- Needed: 2,000 a year, two in each air cylinder, one on each face of the piston.
- Job: stop the piston softly at the end of its stroke.
- Datum: the piston's face, z = 0. From it stands a round boss: neck 7.6 mm to z = 0.7, barb 8.4 mm to z = 1.2. The bumper goes on by hand and must stay on.
- It strikes a flat wall, which must meet it at z = 1.5. The wall has a 9 mm pocket opposite the boss.
- Cylinder bore 15 mm. Air enters from the side, near the wall, and must move the landed piston from 0.06 MPa.
- Each stop: 0.055 J, with up to 124 N of air behind it, ten million times. It may give 0.5 mm.
- Grease and oil mist, 5 to 50 °C.

It must stretch over a barb, take blows and live in grease: urethane (TPU) does all three. The 7.6 mm hole stretches about 10% over the barb and closes on the neck. A wider recess above it takes the barb, which ends 0.3 mm below the striking face.

An outside diameter of 13 mm leaves 1 mm all round for incoming air. Once landed, a plain ring would keep that air from the middle of the piston, so four notches, 1.5 mm wide and 0.6 mm deep, let it through.

Peak force is about 470 N on some 55 mm² of face, or 8.5 MPa, and 0.5 mm is a third of the thickness. That is hard work, so life must be tested.

All steps open toward the striking face, with 2° of draft. One mould half forms the whole shape and the parting line lies at the piston's face.

CAD program (FreeCAD, mm):

```python
"""Bumper. z = 0 lies on the piston; the vented face strikes."""

import math
import FreeCAD as App
import Part
from FreeCAD import Vector

NECK_D = 7.6
NECK_L = 0.7
BUMPER_D, BUMPER_T, BUMPER_RECESS_D = 13, 1.5, 8.8
VENTS, VENT_W, VENT_DEPTH = 4, 1.5, 0.6  # let air past a landed bumper
BUMPER_DRAFT = 2


def half_section(points):
    """A face through (diameter, z) points, to be revolved about Z."""
    corners = [Vector(d / 2, 0, z) for d, z in points]
    return Part.Face(Part.makePolygon(corners + corners[:1]))


def vent_outline(inset, z):
    """The outline of a vent along +x at height z, drawn in by inset."""
    x0, x1 = NECK_D / 4 + (BUMPER_D - NECK_D) / 4, 0
    middle = (BUMPER_D + NECK_D) / 4
    x0 = middle - (BUMPER_D - NECK_D) / 2 + inset
    x1 = middle + (BUMPER_D - NECK_D) / 2 - inset
    y = VENT_W / 2 - inset
    return Part.makePolygon([Vector(x0, -y, z), Vector(x1, -y, z), Vector(x1, y, z),
                             Vector(x0, y, z), Vector(x0, -y, z)])


lean = 2 * math.tan(math.radians(BUMPER_DRAFT))
bumper = half_section([(NECK_D, 0), (BUMPER_D, 0), (BUMPER_D - lean * BUMPER_T, BUMPER_T), (BUMPER_RECESS_D + lean * (BUMPER_T - NECK_L), BUMPER_T),
                       (BUMPER_RECESS_D, NECK_L), (NECK_D + lean * NECK_L, NECK_L)]).revolve(Vector(0, 0, 0), Vector(0, 0, 1), 360)

vent = Part.makeLoft([vent_outline(lean / 2 * VENT_DEPTH, BUMPER_T - VENT_DEPTH),
                      vent_outline(0, BUMPER_T)], True, True)
for i in range(VENTS):
    bumper = bumper.cut(vent.rotated(Vector(0, 0, 0), Vector(0, 0, 1), (180 + 360 * i) / VENTS))

result = bumper
Part.show(result)
```
